We need the rubber that closes the fixed wall of a small vane motor. It sits in a slot between two plastic cheeks, 1.7 mm wide at mid height and 1.9 at the ends. The cheeks stop 0.25 to 0.45 mm short of everything round them.

Measured from the shaft axis, it must seal on a steel hub of Ø10, on a bore of Ø21.5, and on two end walls 13 mm apart. The corners between bore and end walls have R1.5. The hub turns to and fro through 90°, up to 180 times a minute; the other faces stand still.

Air at up to 0.6 MPa comes from either side in turn. The motor must start at 0.15 MPa, so drag on the hub counts. Grease for life, no oil in the air, 0 to 60 °C. It is pushed into the slot endways, before the second half of the case closes. Quantity: 2,000 a year.

The seal is a solid blade, compression moulded in nitrile, which suits grease and the temperature. I take 70 Shore A, since it has to bridge gaps of up to 0.45 mm under 0.6 MPa.

It is 1.5 mm thick, so it has at least 0.2 mm of freedom in its slot. The air can press it flat on the far cheek and push it on to the walls. All round, it is 0.15 mm larger than the room it fills: 13.3 mm high, from radius 4.85 to 10.9. As it is squeezed on every side, it centres itself between hub and bore.

Bevels of 0.55 mm on both faces leave a crest 0.4 mm wide. A full 1.5 mm edge would press on the hub over almost four times the width and drag more. The rounded outer corners follow the chamber's and lead the blade in.

The model, in CadQuery:

```python
"""Stopper seal. A nitrile blade with a lip all round, which centres itself between hub and walls. It lies flat, with the shaft's axis along Y."""

import cadquery as cq

CHAMBER_D, CHAMBER_H, CHAMBER_CORNER = 21.5, 13, 1.5
HUB_D = 10
STOPPER_SEAL_W, STOPPER_SEAL_BEVEL, STOPPER_SQUEEZE = 1.5, 0.55, 0.15  # 70 Shore A; the air presses it on further


def chamber_outline(root, grow):
    """The chamber's section from this radius outward, larger all round by grow."""
    outer = CHAMBER_D / 2 + grow
    return (
        cq.Sketch()
        .push([((root + outer) / 2, 0)])
        .rect(outer - root, CHAMBER_H + 2 * grow)
        .reset()
        .vertices(">X")
        .fillet(CHAMBER_CORNER + grow)
        .reset()
    )


seal = (
    cq.Workplane("XY")
    .workplane(offset=-STOPPER_SEAL_W / 2)
    .placeSketch(chamber_outline(HUB_D / 2 - STOPPER_SQUEEZE, STOPPER_SQUEEZE))
    .extrude(STOPPER_SEAL_W)
    .faces("|Z")
    .edges()
    .chamfer(STOPPER_SEAL_BEVEL)
)

result = seal
```
